When a plug-on unit is hung on an earthed omega rail, a sprung contact must touch the rail before any live pole connects and leave it after the last one parts. It presses on the front of the upper lip with at least 10 N once the unit is home. In mm from the front of the unit's 2 mm plate and its lower edge, the lip's front is 36 back and its top edge 174 up. The contact is fixed to the left face of an upright steel web by one M4 screw, 27.5 back and 181 up, and must not turn as that is tightened. To the left of the web the lip is free for 50 mm. The unit swings in about the lip's top edge from 32° out. Production is 4,000 a year.

The strip has to be spring and conductor together, so it is phosphor bronze, 8 x 1, tinned for a lasting contact. It is laser-cut along the grain and bent with 2 mm inside radii.

A foot lies along the web, then turns left behind the plate and runs about 21 to a rounded crown. Drawn free, the crown stands 1.8 into the lip's place, so it meets the lip as soon as the unit is hung.

The screw eye sits on an arm slanted at 60°, which joins the foot well before the bend. The foot's rear end is left free to flex too. Arm and foot together give about 18 N and about 290 MPa at the bend; with the foot held rigid, the same 1.8 would give about 40 N and twice the stress. The foot's heel ends 0.15 from the plate, but below the screw it stops the strip turning only as the screw is loosened. As the screw is tightened, that part of the heel swings down and away from the plate. So the front 8 of the foot is carried up along the web to 189, also 0.15 from the plate. Its top corner, 8 above the screw, meets the plate after about 1°. This stop stands in front of the arm, where the lip's load presses the strip onto the web, so it hardly changes the force.

The model, in FreeCAD:

```python
"""Earth spring. Drawn free, 1.8 into the upper lip's place: it presses from hooking on to lifting off, with about 18 N"""

import FreeCAD as App
import Part
from FreeCAD import Vector
from math import cos, radians, sin, tan

PLAY = 0.15
SHEET = 2
HOOK_Z = 174
EARTH_T, EARTH_R, EARTH_Z = 1, 2, (HOOK_Z - 9, HOOK_Z - 1)
EARTH_LINE = [(-EARTH_T / 2, SHEET + PLAY), (-EARTH_T / 2, 34.5), (-22, 37.4), (-26, 35.4)]  # heel, root, crown, tip
EARTH_SCREW, EARTH_EYE, EARTH_LEAN = Vector(0, 27.5, 181), 8.6, 60
EARTH_STOP_W, EARTH_STOP_Z = 8, 189  # rises above the screw, to meet the plate as that is tightened
SCREW_HOLE = 4.5


def rounded_face(corners):
    """A flat face from its corners, each a point and a radius (0 for a sharp corner)."""
    bends = []
    for i, (point, radius) in enumerate(corners):
        if not radius:
            bends.append((point, None, point))
            continue
        back = (corners[i - 1][0] - point).normalize()
        ahead = (corners[(i + 1) % len(corners)][0] - point).normalize()
        half = back.getAngle(ahead) / 2
        reach = radius / tan(half)
        middle = point + (back + ahead).normalize() * (radius / sin(half) - radius)
        bends.append((point + back * reach, middle, point + ahead * reach))

    edges = []
    for i, (start, middle, end) in enumerate(bends):
        if middle is not None:
            edges.append(Part.Arc(start, middle, end).toShape())
        following = bends[(i + 1) % len(bends)][0]
        if end.distanceToPoint(following) > 1e-6:
            edges.append(Part.LineSegment(end, following).toShape())
    return Part.Face(Part.Wire(edges))


def strip(points, radius, thickness):
    """The section of a bent strip, from its middle line and inside radius. All bends turn left."""
    line = [Vector(x, y, 0) for x, y in points]
    ways = [(b - a).normalize() for a, b in zip(line, line[1:])]
    inside, outside = [], []
    for i, point in enumerate(line):
        before, after = ways[max(i - 1, 0)], ways[min(i, len(ways) - 1)]
        middle = (before + after).normalize()
        side = Vector(-middle.y, middle.x, 0) * (thickness / 2 / middle.dot(before))
        bent = 0 < i < len(line) - 1
        inside.append((point + side, radius if bent else 0))
        outside.append((point - side, radius + thickness if bent else 0))
    return rounded_face(outside + inside[::-1])


def earth_eye():
    """The eye's slanted arm joins the foot well before the root bend, so that the foot flexes too"""
    (bottom, top), heel = EARTH_Z, EARTH_LINE[0][1]
    end = EARTH_SCREW.y + EARTH_EYE / 2
    stop = heel + EARTH_STOP_W
    lean = radians(EARTH_LEAN)
    along = Vector(0, sin(lean), cos(lean))
    across = Vector(0, cos(lean), -sin(lean)) * (EARTH_EYE / 2)
    upper, lower = EARTH_SCREW - across, EARTH_SCREW + across
    return rounded_face([
        (Vector(0, heel, bottom), 0),
        (Vector(0, heel, EARTH_STOP_Z), 0),
        (Vector(0, stop, EARTH_STOP_Z), 0),
        (upper - along * ((upper.y - stop) / along.y), EARTH_R),
        (upper + along * (EARTH_EYE / 2), EARTH_EYE / 2),
        (lower + along * (EARTH_EYE / 2), EARTH_EYE / 2),
        (lower - along * ((lower.z - top) / along.z), EARTH_R),
        (Vector(0, end, top), 0),
        (Vector(0, end, bottom), 0),
    ])


spring = strip(EARTH_LINE, EARTH_R, EARTH_T).extrude(Vector(0, 0, EARTH_Z[1] - EARTH_Z[0]))
spring = spring.translated(Vector(0, 0, EARTH_Z[0]))
eye = earth_eye().extrude(Vector(-EARTH_T, 0, 0))
eye = eye.cut(Part.makeCylinder(SCREW_HOLE / 2, EARTH_T, EARTH_SCREW, Vector(-1, 0, 0)))

result = spring.fuse(eye).removeSplitter()
Part.show(result)
```
